In our disc brake, a short-stroke air cylinder pushes a friction lining against a steel disc. Design the piece between piston rod and lining.

Measured from the rod's end face along its axis:
- The rod has an M10 inside thread, 15 mm deep.
- The disc's face is 45.2 mm away. With the brake open, the lining must stand 1.2 mm off it.
- The lining is 38 mm across and 4 mm thick.
- A round guide, 40.1 mm at its tightest, surrounds the axis from the rod's end to at least 24 mm along.

The cylinder pushes with up to 2.1 kN, and the disc drags the lining sideways with 0.4 of that. It gets wet daily. There are two in each machine, so 60 a year.

The sideways drag decides the shape: 0.4 × 2.1 kN is 840 N, and on a slim stem it would bend the piston rod. So the holder is a full 40 mm cylinder that slides in the guide with 0.1 mm of play and hands the drag over there.

Its length is what remains of the distance: 45.2 less 1.2 of gap and 4 of lining leaves 40 mm. The face supports the whole 38 mm lining, which sees about 1.9 MPa.

An M10 stud, 12 mm long, screws into the rod and stays 3 mm clear of the thread's bottom. Behind it I cut a 7.8 mm neck, so that the broad shoulder seats squarely on the rod's end.

Every surface is round about one axis, so it is turned complete from bar. Stainless 304 keeps rust from jamming it in the guide. Both rims get a 0.5 mm chamfer.

The part in build123d (millimetres):

```python
"""Pad holder."""

from build123d import *

PAD_GAP = 1.2  # brake pads off their discs
CLEAR = {4: 4.5, 5: 5.5, 6: 6.6, 8: 9, 10: 11, 12: 13.5, 20: 22}
PAD_D, PAD_STUD, LINING_T = 40, 12, 4
BRAKE_WH = 7  # the rod's end stands so far out of the cylinder's face
YOKE_T, GUIDE_REACH = 16, 36.2  # together the way from the cylinder's face to the disc
PAD_H = YOKE_T + GUIDE_REACH - PAD_GAP - LINING_T - BRAKE_WH
UP = (Align.CENTER, Align.CENTER, Align.MIN)


def machine(holes):
    for hole in holes:
        with Locations(Plane(hole.at, z_dir=hole.along)):
            if hole.kind == "sink":
                Cone(1.12 * hole.d, hole.d / 2, 0.62 * hole.d, align=UP, mode=Mode.SUBTRACT)
            Cylinder((CLEAR[hole.d] if hole.kind == "sink" else hole.d) / 2, hole.depth, align=UP, mode=Mode.SUBTRACT)
            if hole.kind == "blind":
                Cylinder(hole.core / 2, hole.drilled, align=UP, mode=Mode.SUBTRACT)
                with Locations((0, 0, hole.drilled)):
                    Cone(hole.core / 2, 0, 0.3 * hole.core, align=UP, mode=Mode.SUBTRACT)
            if hole.kind in ("dimple", "dowel"):
                with Locations((0, 0, hole.depth)):
                    Cone(hole.d / 2, 0, 0.3 * hole.d, align=UP, mode=Mode.SUBTRACT)


def section(corners):
    """Half section of a turned piece as (r, z), from corners (diameter, z[, chamfer]): along the bottom, up the outside, back down the bore."""
    points, out = [Vector(c[0] / 2, c[1]) for c in corners], []
    for k, (corner, point) in enumerate(zip(corners, points)):
        near = (points[k - 1], points[(k + 1) % len(points)])
        out += [point + (n - point).normalized() * corner[2] for n in near] if len(corner) > 2 else [point]
    return [(round(p.X, 4), round(p.Y, 4)) for p in out]


PAD_HOLDER = [(0, -PAD_STUD), (10, -PAD_STUD, 1), (10, -4), (7.8, -2.2), (7.8, 0), (PAD_D, 0, 0.5), (PAD_D, PAD_H, 0.5), (0, PAD_H)]
corners = PAD_HOLDER
holes = ()

with BuildPart() as piece:
    with BuildSketch(Plane.XZ):
        Polygon(*section(corners), align=None)
    revolve(axis=Axis.Z)
    machine(holes)

result = piece.part
```
